Joins a robot's elbow drive to its forearm and houses the wrist's first gears. Origin: on the elbow axis (y); x along the forearm, z up.

- Elbow reducer: flange at y = 125, 274 mm pilot, 16 M12 on 297 mm. Its motor: flange at y = −15, 114.3 mm pilot, four M12 on 200 mm.
- Forearm: joint at x = 340, axis at z = 225; 144 mm spigot, 12 M10 on 178 mm.
- A plate with three wrist motors closes the gear room at x = 190. Their pinions sit 105 mm from the forearm's axis, at 49°, 131° and 213° from y toward z, and drive wheels 144 mm across, in grease.
- Shaft bearing, 75 mm outside, at x = 306 to 322.
- Lip seal between elbow reducer and motor: 80 mm outside, at y = 2 to 12.
- Elbow's stop block: on the face at y = 125, its middle line 8° from x toward z. Three M16: one on that line, 193 mm from the elbow's axis, and two 224 mm along it, 15 mm to either side.
- Cable bracket: face at y = −10, two M8 at x = 160, z = −13 and 43.
- Moment between forearm and elbow: 4.8 kN m rated, 12 kN m peak.
- It hangs over a metre out from the shoulder, so mass counts.
- 200 a year.

Mass far from the shoulder calls for aluminium, and the closed gear room and drum call for a casting. A356 in temper T6, poured in printed sand, gives both without patterns. Four sides are milled.

The offset of 225 mm sends the forearm's whole moment through the web between drum and gear case. I make it a cored box 90 mm wide with 18 mm side walls, a 30 mm throat radius and a flare under the case. Its stress is an estimated 130 MPa at peak torque, against a yield of 165 MPa. But hard starts and stops bring that peak back millions of times, and for such a load sand-cast A356-T6 bears only about 95 MPa. By this estimate the web as drawn is 35 MPa over. Before the housing goes into series, its throat must be strengthened, with a wider box and thicker walls, until the peak stays under 95 MPa. The new web must then pass a fatigue test at peak torque. This is the place to test first.

The case follows the pinions and wheels closely, then tapers to the forearm's joint. Round the back of the drum a 22 mm rib stands under each reducer screw. The M12 threads there are 28 mm deep, because aluminium needs more length than iron.

The part in build123d (millimetres):

```python
"""Elbow housing. J1 to J6 are the robot's joints from its base outward: J3 is the elbow, J4 to J6 are the wrist's."""

import math
from collections import namedtuple
from functools import cache
from build123d import *

ELBOW_RISE = 225
FOREARM = 1280
STOCK = 3                                    # left on castings for machining
SNUG = 0.012                                 # interference of a bearing's inner ring, and of a key
PITCH = {3: 0.5, 4: 0.7, 5: 0.8, 6: 1, 8: 1.25, 10: 1.5, 12: 1.75, 16: 2, 20: 2.5, 24: 3}
CLEARANCE = {3: 3.4, 4: 4.5, 5: 5.5, 6: 6.6, 8: 9, 10: 11, 12: 13.5, 16: 17.5, 20: 22}
COUNTERBORE = {6: 11, 8: 15, 10: 18, 12: 20, 16: 26, 20: 40}
LEAD = 0.8                                   # lead-in at the mouth of a seat
CENTRE = [(0, 0)]
Holes = namedtuple("Holes", "plane spots d depth tap thread sink sink_d ream countersink", defaults=(0, 0, 0, 0, False, 0))
Seat = namedtuple("Seat", "plane d depth core start fit island lead", defaults=(0, 0, True, 0, 0))          # lead: the chamfer on its island
Flat = namedtuple("Flat", "plane width height depth", defaults=(0,))
Groove = namedtuple("Groove", "plane clip")                  # its plane is the face that the circlip holds


def facing(way, x=0.0, y=0.0, z=0.0):
    """The plane through a point that looks along an axis. Its x is X, or Y if it looks along X."""
    normal = [0, 0, 0]
    normal["XYZ".index(way[1])] = 1 if way[0] == "+" else -1
    return Plane((x, y, z), (0, 1, 0) if way[1] == "X" else (1, 0, 0), normal)


def polar(radius, angle):
    return radius * math.cos(math.radians(angle)), radius * math.sin(math.radians(angle))


def ring(d, count, start=0.0):
    return [polar(d / 2, start + 360 * k / count) for k in range(count)]


def grid(xs, ys):
    return [(x, y) for x in xs for y in ys]


def both(size):
    return -size, size


def oblong(x0, x1, y0, y1, r=0):
    return [(x0, y0, r), (x1, y0, r), (x1, y1, r), (x0, y1, r)]


def tapped(plane, spots, m, thread, through=False):
    drill = round(m - PITCH[m] + (0.05 if m == 8 else -0.05 if m == 12 else 0), 2)
    return Holes(plane, spots, drill, thread if through else thread + 3 * PITCH[m], m, thread)


def clear(plane, spots, m, depth, sink=0):
    return Holes(plane, spots, CLEARANCE[m], depth, sink=sink, sink_d=COUNTERBORE[m] if sink else 0)


def reamed(plane, spots, d, depth):
    return Holes(plane, spots, d, depth, ream=True)


def rounded(corners):
    """Runs (start, middle, end) at the corners (x, y, radius) of an outline; middle is None where it is sharp."""
    runs = []
    for before, here, after in zip([corners[-1], *corners], corners, [*corners[1:], corners[0]]):
        at, r = Vector(*here[:2]), here[2] if len(here) > 2 else 0
        if not r:
            runs.append((at, None, at))
            continue
        a, b = (Vector(*before[:2]) - at).normalized(), (Vector(*after[:2]) - at).normalized()
        half = math.acos(a.dot(b)) / 2
        reach = r / math.tan(half)
        runs.append((at + a * reach, at + (a + b).normalized() * (r / math.sin(half) - r), at + b * reach))
    return runs


def wrapped(circles, grow=0.0):
    """Runs of a band drawn anticlockwise round circles (x, y, radius); a negative radius is a hollow."""
    circles = [(Vector(x, y), r + grow) for x, y, r in circles]
    leaves = [math.degrees(math.atan2((q - p).Y, (q - p).X) - math.acos((r - s) / (q - p).length))
              for (p, r), (q, s) in zip(circles, [*circles[1:], circles[0]])]
    runs = []
    for (p, r), a, b in zip(circles, [leaves[-1], *leaves], leaves):
        turn = (b - a) % 360 if r > 0 else -((a - b) % 360)
        runs.append(tuple(p + Vector(*polar(r, a + turn * f)) for f in (0, 0.5, 1)))
    return runs


def sketch(runs, plane=Plane.XY):
    edges = []
    for (start, middle, end), following in zip(runs, [*runs[1:], runs[0]]):
        if middle is not None:
            edges.append(Edge.make_three_point_arc(start, middle, end))
        if (following[0] - end).length > 1e-6:
            edges.append(Edge.make_line(end, following[0]))
    return plane * Face(Wire(edges))


def pad(runs, plane, z0, z1, edge=0, mode=Mode.ADD):
    """Extrudes an outline from z0 to z1 of a plane; edge rounds both rims, or (near, far)."""
    with BuildPart() as feature:
        extrude(sketch(runs, Plane.XY.offset(z0)), z1 - z0, dir=(0, 0, 1))
        for end, r in zip((0, -1), edge if isinstance(edge, tuple) else (edge, edge)):
            if r:
                fillet(feature.edges().group_by(Axis.Z)[end], r)
    add(plane.location * feature.part, mode=mode)


def spin(profile, plane=Plane.XY, mode=Mode.ADD):
    """Revolves corners (radius, z, rounding) about a plane's z."""
    section = Plane(plane.origin, plane.x_dir, -plane.y_dir)
    revolve(sketch(rounded(profile), section), Axis(plane.origin, plane.z_dir), mode=mode)


def barrel(d, z0, z1, plane=Plane.XY, bore=0, mode=Mode.ADD):
    spin(oblong(bore / 2, d / 2, z0, z1), plane, mode)


def shifted(plane, x, y, z=0):
    return Plane(plane.from_local_coords((x, y, z)), plane.x_dir, plane.z_dir)


def cutter(cut):
    """What one hole or seat takes away, about its own axis."""
    if isinstance(cut, Groove):
        return turned(oblong(*sorted((cut.clip.groove / 2, cut.clip.seat - cut.clip.groove / 2)), 0, cut.clip.width))
    r, air = cut.d / 2, 2 * STOCK
    if isinstance(cut, Seat):
        inner, top = cut.island / 2, -cut.start
        mouth = [(r, top - LEAD), (r + LEAD, top), (r + LEAD, top + 0.5), (r, top + 0.5)] if cut.fit else []
        nose = [(inner - cut.lead, top), (inner, top - cut.lead)] if cut.lead else []
        profile = [(inner, -cut.depth), (r, -cut.depth), *mouth, (r, top + air), (inner - cut.lead, top + air), *nose]
    else:
        wide, step = (cut.tap / 2, cut.thread) if cut.tap else (cut.sink_d / 2, cut.sink)
        top = air if cut.sink else 0.5
        mouth = [(r, -step), (wide, -step), (wide, top)] if step else [(r, top)]
        if cut.countersink:
            mouth = [(r, r - cut.countersink / 2), (cut.countersink / 2 + top, top)]
        profile = list(dict.fromkeys([(0, -cut.depth), (r, -cut.depth), *mouth, (0, top)]))
    with BuildPart() as tool:
        spin(profile)
    return tool.part


def machine(cuts):
    """Cuts a piece's faces, seats and holes."""
    for cut in cuts.values():
        if isinstance(cut, Flat):
            outline = oblong(*both(cut.width / 2), *both(cut.height / 2), 10 if cut.depth else 0)
            pad(rounded(outline), cut.plane, -cut.depth, 2 * STOCK, mode=Mode.SUBTRACT)
        else:
            tool = cutter(cut)
            add([cut.plane.location * Pos(*spot) * tool for spot in getattr(cut, "spots", CENTRE)], mode=Mode.SUBTRACT)


def turned(profile, cuts=None):
    with BuildPart() as piece:
        spin(profile)
        machine(cuts or {})
    return piece.part


BEARINGS = {"6002": (15, 32, 9), "6703": (17, 23, 4), "6903": (17, 30, 7), "6003": (17, 35, 10), "6906": (30, 47, 9), "6006": (30, 55, 13), "6009": (45, 75, 16),
            "6910": (50, 72, 12), "6828": (140, 175, 18), "NA4909": (45, 68, 23), "RNA4910": (58, 72, 22), "GE40": (40, 62, 22)}


def housing(size):
    """The bore that holds a bearing's outer ring: the middle of N7."""
    d = BEARINGS[size][1]
    return d - (0.02 if d < 70 else 0.03)


Buffer = namedtuple("Buffer", "length width thickness")
J3_BUFFER = Buffer(60, 40, 25)


def buffer_holes(buffer):
    return clear(facing("+Z", z=buffer.thickness), grid(both(buffer.length / 2 - 12), [0]), 6, buffer.thickness, buffer.thickness - 4)


def flank_of(half_angle, buffer, radius, side=1):
    """A point of a stop block's flank. The joint's axis is the origin, and the buffer's face lies on a ray from it."""
    x, y, _ = Vector(*polar(radius, half_angle)) + Vector(*polar(buffer.thickness, half_angle - 90))
    return x, side * y


def buffer_seats(half_angle, buffer, radius, z):
    return {f"{name} buffer": tapped(Plane((*flank_of(half_angle, buffer, radius, s), z), (*polar(1, s * half_angle), 0), (*polar(1, s * (half_angle + 90)), 0)),
                                     buffer_holes(buffer).spots, 6, 10) for name, s in zip(("first", "second"), both(1))}


Motor = namedtuple("Motor", "side circle screw pilot length shaft reach key rotor stack cap")
MAIN_MOTOR = Motor(174, 200, 12, 114.3, 170, 35, 60, 10, 100, 92, 110)
INPUT_SEAL = (60, 80, 10)                    # FKM, for 12.4 m/s on the inputs of J1 to J3; their hardened lands have cones that open its lip
MOTOR_PAD = 89


def motor_seat(name, plane, drain):
    """The pad of a main motor: face, pilot, lip seal and screws. What passes the seal runs out by a tell-tale hole toward drain, before it reaches the motor."""
    return {f"{name} motor face": Flat(plane, 190, 190),
            f"{name} motor pilot": Seat(plane, MAIN_MOTOR.pilot, 11, 64),
            f"{name} seal seat": Seat(plane, INPUT_SEAL[1], 27, 64, 11),
            f"{name} seal drain": Holes(Plane(plane.offset(-7).origin + Vector(drain) * MOTOR_PAD, z_dir=drain), CENTRE, 5, MOTOR_PAD - 55),
            f"{name} motor screws": tapped(plane, ring(MAIN_MOTOR.circle, 4, 45), 12, 24)}


def motor_core(plane, depth):
    """The cast hollow behind such a pad."""
    r = MAIN_MOTOR.pilot / 2 - STOCK
    spin([(0, 4), (r, 4), (r, -5), (35, -5), (35, -depth), (0, -depth)], plane, Mode.SUBTRACT)


Reducer = namedtuple("Reducer", "flange body output height front back circle count screw spots out_screw spigot bore")
J3_REDUCER = Reducer(320, 274, 230, 130, 20, 45, 297, 16, 12, [polar(95, 120 * g + 15 * k - 7.5) for g in range(3) for k in range(6)], 12, 140, 58)
PILOT = 15


def case_holes(unit):
    return clear(facing("+Z", z=-unit.front), ring(unit.circle, unit.count, 180 / unit.count), unit.screw, unit.back - unit.front)


def case_seat(name, plane, unit, thread, pilot=PILOT + 1, through=False):
    return {f"{name} case face": Seat(plane, unit.flange + 24, 0, unit.body - 2 * STOCK, fit=False),
            f"{name} case pilot": Seat(plane, unit.body, pilot, unit.body - 2 * STOCK),
            f"{name} case screws": tapped(plane, case_holes(unit).spots, unit.screw, thread, through)}


MOTOR_GAP = 55                               # from a main reducer's tail to its motor's flange


def side(runs, y0, y1, edge=0, mode=Mode.ADD):
    """Extrudes a side outline (x, z) from y0 to y1; edge may be (left rim, right rim)."""
    pad(runs, Plane.XZ, -y1, -y0, edge, mode)


J3_OUTPUT_Y = 170
J3_WEDGE = 16
J3_BLOCK_ANGLE = 8
J3_STOP_RADIUS = 205
J3_BLOCK = 43
CASE_REAR = 190
CASE_FRONT = 340
WRIST_MODULE = 2
PINION_TEETH = 35
WHEEL_TEETH = 70
WRIST_CENTRES = WRIST_MODULE * (PINION_TEETH + WHEEL_TEETH) / 2
Train = namedtuple("Train", "angle gear_x shaft hub bore start end lands")
TOOTH = 360 / WHEEL_TEETH                    # the motors stand whole teeth apart, so that each pinion slides through the wheels before its own
J4_BEARING, STEADY, END_PLAY = CASE_FRONT - 34, CASE_REAR + 152, 0.3
NECK_BEARING, SHAFT_NOSE = 109, FOREARM - 53           # a bearing of the J5 shaft, measured back from the wrist's centre, and that shaft's front end
J6_JOINT = FOREARM - 104
TRAINS = {"J4": Train(90 + 24 * TOOTH, CASE_REAR + 74, 45, 42, 35, CASE_REAR + 84, 1045, [(45 + SNUG, J4_BEARING - 2, J4_BEARING + 16)]),
          "J5": Train(90 + 8 * TOOTH, CASE_REAR + 39, 30, 28, 22, CASE_REAR + 47, SHAFT_NOSE,
                      [(30 + SNUG, CASE_REAR + 74, CASE_REAR + 84), (30 + SNUG, FOREARM - NECK_BEARING - 14, FOREARM - NECK_BEARING)]),
          "J6": Train(90 - 8 * TOOTH, CASE_REAR + 4 - END_PLAY, 19, 15 + SNUG, 0, CASE_REAR - 10, J6_JOINT,
                      [(17 + SNUG, CASE_REAR + 36 - END_PLAY, CASE_REAR + 48), (16.9, CASE_REAR + 48, STEADY - 2), (17 + SNUG, STEADY - 2, STEADY + 4)])}
MOTOR_SPOTS = [polar(WRIST_CENTRES, train.angle) for train in TRAINS.values()]
PLATE_OUTLINE = [(140, 152, 14), (-140, 152, 14), (-153, 15, 40), (-153, -128, 14), (-12, -128, 40), (72, -86, 40), (140, 8, 40)]
PLATE_SCREWS = [(0, 139), (128, 110), (118, 8), (70, -68), (-14, -113), (-143, 16), (-128, 110)]
PLATE_DOWELS = [(92, -40), (-140, 42)]
FOREARM_SCREWS = ring(178, 12, 15)
FOREARM_SPIGOT = 144
J3_PLANE = facing("+Y", 0, J3_OUTPUT_Y, 0)
J3_MOTOR_PAD = facing("-Y", 0, J3_OUTPUT_Y - J3_REDUCER.height - MOTOR_GAP, 0)
WEB_RIGHT, WEB_LEFT, WEB_TOP, WEB_FRONT, WEB_WALL = -10, 80, 64, CASE_FRONT - 10, 18
THROAT_RADIUS, THROAT_WALL, FLARE_Z, FLARE = 30, 26, 72, 55
WEB_WINDOWS = [(168, -48), (280, 25)]
DRUM_RIB, DRUM_RIBS = 22, [spot for spot in case_holes(J3_REDUCER).spots if spot[0] < -60]          # a rib under each case screw round the back of the drum
J3_BLOCK_AT = Plane((0, J3_OUTPUT_Y - J3_REDUCER.back, 0), Vector(1, 0, 0).rotate(Axis.Y, -J3_BLOCK_ANGLE), (0, 1, 0))
J3_BLOCK_CUTS = {"screws": clear(facing("+Z", z=J3_BLOCK), [(193, 0), *grid([224], both(15))], 16, J3_BLOCK, 17), **buffer_seats(J3_WEDGE, J3_BUFFER, J3_STOP_RADIUS, 22)}
ELBOW_BRACKET_PLANE, ELBOW_BRACKET_SCREWS = facing("-Y", 160, WEB_RIGHT, 15), grid([0], both(28))


def along_forearm(x, way="+X"):
    return facing(way, x, 0, ELBOW_RISE)


def flipped(spots):
    return [(x, -y) for x, y in spots]


ELBOW_CUTS = {**case_seat("J3", shifted(J3_PLANE, 0, 0, -J3_REDUCER.back), J3_REDUCER, 28),
              **motor_seat("J3", J3_MOTOR_PAD, (0, 0, -1)),
              "stop seat": Seat(shifted(J3_BLOCK_AT, 205, 0), 130, 0, fit=False),
              "stop screws": tapped(J3_BLOCK_AT, J3_BLOCK_CUTS["screws"].spots, 16, 38),
              "web fixture holes": Holes(facing("-Y", 0, WEB_RIGHT, 0), WEB_WINDOWS, 8.5, WEB_WALL),
              "grease plugs": tapped(facing("-Y"), [(-114, 0), (0, -114)], 10, 36, True),
              "plate face": Flat(shifted(along_forearm(CASE_REAR, "-X"), -10, -18), 320, 296),
              "plate screws": tapped(along_forearm(CASE_REAR, "-X"), flipped(PLATE_SCREWS), 8, 26),
              "plate dowels": reamed(along_forearm(CASE_REAR, "-X"), flipped(PLATE_DOWELS), 8, 20),
              "forearm face": Flat(along_forearm(CASE_FRONT), 220, 220),
              "forearm pilot": Seat(along_forearm(CASE_FRONT), FOREARM_SPIGOT, 7, 66),
              "bearing seat": Seat(along_forearm(CASE_FRONT), housing("6009"), CASE_FRONT - J4_BEARING, 66, 7),
              "forearm screws": tapped(along_forearm(CASE_FRONT), FOREARM_SCREWS, 10, 28),
              "bracket screws": tapped(ELBOW_BRACKET_PLANE, ELBOW_BRACKET_SCREWS, 8, WEB_WALL)}


def gear_case(grow, draw_in=1.0):
    """The outline round the three pinions and their wheels; draw_in gathers it toward the forearm."""
    return wrapped([(x * draw_in, y * draw_in, 80 - 36 * draw_in) for x, y in MOTOR_SPOTS[::-1]] + [(0, 0, 80)], grow)


def web_body(outline, wall, edge):
    """A side outline (x, z) across the web's width, less a wall on each side, with rounded rims."""
    left, right, knee = WEB_LEFT - wall, WEB_RIGHT + wall, FLARE_Z + wall * math.tan(math.pi / 8)
    with BuildPart() as body:
        side(rounded(outline), -100, 100)
        pad(rounded([(left, -150), (left, 190), (right - FLARE, 190), (right - FLARE, knee + FLARE, 20), (right, knee, 45 + wall), (right, -150)]), facing("+X"), 0, CASE_FRONT, mode=Mode.INTERSECT)
        flanks = [f for f in body.faces() if abs(f.normal_at().Y) < 0.01]
        fillet([e for f in flanks for e in f.edges() if abs((e % 0.5).Y) < 0.99], edge)
    return body.part


@cache
def elbow_casting():
    face, axis = J3_OUTPUT_Y - J3_REDUCER.back + STOCK, along_forearm(CASE_REAR)
    front, back, top = WEB_FRONT - WEB_WALL, CASE_REAR + THROAT_WALL, WEB_TOP - THROAT_WALL
    skin = web_body([(20, -135), (200, -128, 90), (WEB_FRONT, -20, 90), (WEB_FRONT, 175), (CASE_REAR, 175), (CASE_REAR, WEB_TOP, THROAT_RADIUS), (20, WEB_TOP)], 0, 9)
    room = web_body([(40, -116, 6), (194, -110, 72), (front, -12, 72), (front, 170, 6), (back, 170, 6), (back, top, THROAT_RADIUS + THROAT_WALL), (40, top, 6)], WEB_WALL, 5)
    with BuildPart() as web:
        add(skin)
        add(room, mode=Mode.SUBTRACT)
        for x, z in WEB_WINDOWS:                         # these carry its core
            barrel(40, -WEB_WALL - 10, 10, facing("+Y", x, WEB_LEFT, z), mode=Mode.SUBTRACT)
    with BuildPart() as casting:
        spin([(0, face), (162, face), (162, 84, 8), (150, 74, 8), (148, 26, 24), (100, 4), (0, 4)], facing("+Y"))
        for spot in DRUM_RIBS:
            spin([(0, 30), (DRUM_RIB / 2, 30, 9), (DRUM_RIB / 2, 90), (0, 90)], shifted(facing("+Y"), *spot))
        pad(rounded(oblong(*both(MOTOR_PAD), *both(MOTOR_PAD), 14)), J3_MOTOR_PAD, -44, STOCK)
        add(web.part)
        pad(rounded([(140, -26), (246, -40, 10), (246, 40, 10), (140, 26)]), J3_BLOCK_AT, -59, STOCK)
        for x, z in ELBOW_CUTS["grease plugs"].spots:
            barrel(26, -20, 0, facing("-Y", x, 0, z))
        pad(rounded(PLATE_OUTLINE), axis, -STOCK, 20, (0, 3))
        loft([sketch(gear_case(grow, draw_in), axis.offset(x)) for x, grow, draw_in in ((10, 9, 1), (102, 9, 1), (136, 14, 0.1))], ruled=True)
        spin([(0, 90), (96, 90), (101, 112, 10), (101, CASE_FRONT - CASE_REAR + STOCK), (0, CASE_FRONT - CASE_REAR + STOCK)], axis)
        pad(gear_case(0), axis, -10, 96, (0, 3), Mode.SUBTRACT)
        spin([(0, 90), (44, 90), (40, 110), (33, 110), (33, 160), (0, 160)], axis, Mode.SUBTRACT)
        spin([(0, face), (J3_REDUCER.body / 2 - STOCK, face), (J3_REDUCER.body / 2 - STOCK, 36, 4), (100, 36), (92, 18, 5), (0, 18)], facing("+Y"), Mode.SUBTRACT)
        motor_core(J3_MOTOR_PAD, 60)
    return casting.part


casting = elbow_casting()
cuts = ELBOW_CUTS

with BuildPart() as piece:
    add(casting)
    machine(cuts)

result = piece.part
```
